- Keeps a balance's calibration weight from jumping out of its lifter in transit, and carries the lifter's pivot.
- Datum: the axis of the raised weight. x points outward, y along the axis from its middle, z up.
- The weight is 16 mm in diameter, 92 mm long and 121 g. When raised it should just touch this part from below.
- Mounting: two bosses with M3 threads at x = 21.5, y = ±38, top at z = -28.
- Lifter: its end face is at x = 12.6, and a 4 mm pivot stub reaches on to x = 15.6, at z = -18.5, 56 mm towards the balance's rear.
- One is needed at the left and one at the right of the balance, facing outward.
- Parcel shocks of 30 g; indoor air.
- 6,000 a year.

Foot, wall and lip make a Z, which one strip of sheet gives with two bends. I use 1.5 mm DC01 steel, laser cut, bent and zinc plated.

The wall's inner face stands at x = 13, so the lifter has 0.4 mm of end play and its stub passes right through the sheet. The lip's underside is at z = 8, the top of the raised weight, and it reaches 6 mm past the weight's axis. At 122 mm the part is longer than the weight and covers both ends.

The pivot is always at the rear, so left and right would need mirrored parts. A 4.3 mm hole at each end, at y = ±56, lets one part serve both sides when turned round.

A 30 g shock throws the weight up with 0.121 x 294 = 36 N. At the screws, 21.5 mm away, that bends the foot with 774 N·mm. Only the sheet round the two screws takes this. I count a strip twice as wide as the 5.5 mm screw head at each: over 22 x 1.5² / 6 = 8.25 mm³ this is 94 MPa. DC01 yields at 140 MPa or more, so the sheet stays straight.

The model, in CadQuery:

```python
"""Retainer, drawn where the right one stands in the balance: the raised weight's axis is at x = 70, z = 42."""

import cadquery as cq

BOSS_TOP = 14
SHEET_T = 1.5
WEIGHT_X = 70
WEIGHT_Z = 42
WEIGHT_D = 16
ROCKER_Y = 56
ROCKER_Z = 23.5
STUB_D = 4
RETAINER_X, RETAINER_L, RETAINER_SCREW = 83, 122, (91.5, 38)
CLEAR = {3: 3.4, 4: 4.5}
RETAINER_TOP = WEIGHT_Z + WEIGHT_D / 2

FOOT_END = RETAINER_SCREW[0] + 4.5
LIP_END = WEIGHT_X - 6

# corners of the two bends, (x, y, z)
OUTER_BENDS = [(RETAINER_X, 0, BOSS_TOP), (RETAINER_X + SHEET_T, 0, RETAINER_TOP + SHEET_T)]
INNER_BENDS = [(RETAINER_X + SHEET_T, 0, BOSS_TOP + SHEET_T), (RETAINER_X, 0, RETAINER_TOP)]


def edges_at(points):
    """Selector of the two edges centred on the given points."""
    first, second = points
    return cq.selectors.NearestToPointSelector(first) + cq.selectors.NearestToPointSelector(second)


# the inside radius of a bend is one thickness
sheet = (
    cq.Workplane("XZ")
    .polyline([
        (FOOT_END, BOSS_TOP),
        (RETAINER_X, BOSS_TOP),
        (RETAINER_X, RETAINER_TOP),
        (LIP_END, RETAINER_TOP),
        (LIP_END, RETAINER_TOP + SHEET_T),
        (RETAINER_X + SHEET_T, RETAINER_TOP + SHEET_T),
        (RETAINER_X + SHEET_T, BOSS_TOP + SHEET_T),
        (FOOT_END, BOSS_TOP + SHEET_T),
    ])
    .close()
    .extrude(RETAINER_L / 2, both=True)
    .edges(edges_at(OUTER_BENDS)).fillet(2 * SHEET_T)
    .edges(edges_at(INNER_BENDS)).fillet(SHEET_T)
)

screw_holes = (
    cq.Workplane("XY", origin=(0, 0, BOSS_TOP))
    .pushPoints([(RETAINER_SCREW[0], side * RETAINER_SCREW[1]) for side in (-1, 1)])
    .circle(CLEAR[3] / 2)
    .extrude(3, both=True)
)

stub_holes = (
    cq.Workplane("YZ", origin=(RETAINER_X, 0, 0))
    .pushPoints([(side * ROCKER_Y, ROCKER_Z) for side in (-1, 1)])
    .circle(STUB_D / 2 + 0.15)
    .extrude(3, both=True)
)

result = sheet.cut(screw_holes).cut(stub_holes)
```
